The screw cap of a pesticide tank needs a seal that survives solvents and daily opening, and that doesn't drop out into the grass when the cap is off. Datum: the cap's inner top face, where the seal lies.

- Round that face the cap is 80.2 mm across inside.
- The tank's neck has a flat rim, 64 mm inside and 74.6 mm outside.
- With the cap screwed home, the rim stands 2.0 mm below the datum.
- The cap turns on the seal as it closes.
- It is tightened by hand, with gloves, and must hold against sloshing liquid.
- Owners replace it without tools or glue.
- 40,000 a year.

Solvents rule out most common rubbers, so the gasket is FKM. A flat ring can be cut straight from sheet with a steel-rule die, which costs far less than a mould.

The sheet is 2.5 mm thick. With the cap home it would have 2.0 mm left, squeezed by 0.5 mm, or 20%. That would seal the rim, but a gloved hand can't turn the cap so far. At 70 Shore A (a modulus of about 5.5 MPa) 20% takes 1.1 MPa, which on the whole rim's 1,150 mm² would be about 1,270 N. With friction of 0.3 at the rim and at the thread, at radii of 35 and 39 mm, that is 28 Nm; a hand gives about 8 Nm.

The outside is 80.7 mm, half a millimetre more than the cap's bore. The ring has to be pressed in and then stays in the cap by itself, without glue. With an inside of 62 mm, 1 mm smaller all round than the neck's opening, the whole rim would bear on rubber. That is too much rubber to squeeze by hand: 8 Nm gives about 360 N, which would press it by only 0.14 mm, or 6%, and a moulded rim can be 0.2 mm out of flat. So the inside is 72 mm, and only the outer part of the rim bears, on 300 mm² of flat and, with the 1 mm rounding of its outer edge, on at most 470 mm². The flat part is 1.3 mm wide, so it bears all round even when the ring sits a little off centre. A squeeze of 0.25 mm, or 10%, then takes about 260 N and 6 Nm, and its 0.55 MPa is far above the pressure of sloshing liquid. The cap ends 0.25 mm short of home, which does no harm, as only the seal stops it.

The model, in CadQuery:

```python
"""Cap gasket."""

import cadquery as cq

FILLER_D = 80
GASKET_BORE = 72  # only the outer part of the neck's rim bears, so that a hand can squeeze it
FILLER_H = 20
CAP_H = 25
THREAD_PLAY = 0.15

CAP_SEAT = CAP_H - 3
CAP_LEDGE = FILLER_H - 0.5  # fully home, the neck would press the gasket by 0.5; a hand presses it by about 0.25
GASKET = (GASKET_BORE, FILLER_D + 2 * THREAD_PLAY + 0.4, CAP_SEAT - CAP_LEDGE)


def make_cap_gasket():
    """A little larger than its seat, so that it stays in the cap. z = 0 is its underside, toward the neck; the cap's inner top face is at z = 2.5."""
    bore, d, height = GASKET
    return cq.Workplane("XY").circle(d / 2).circle(bore / 2).extrude(height)


result = make_cap_gasket()
```
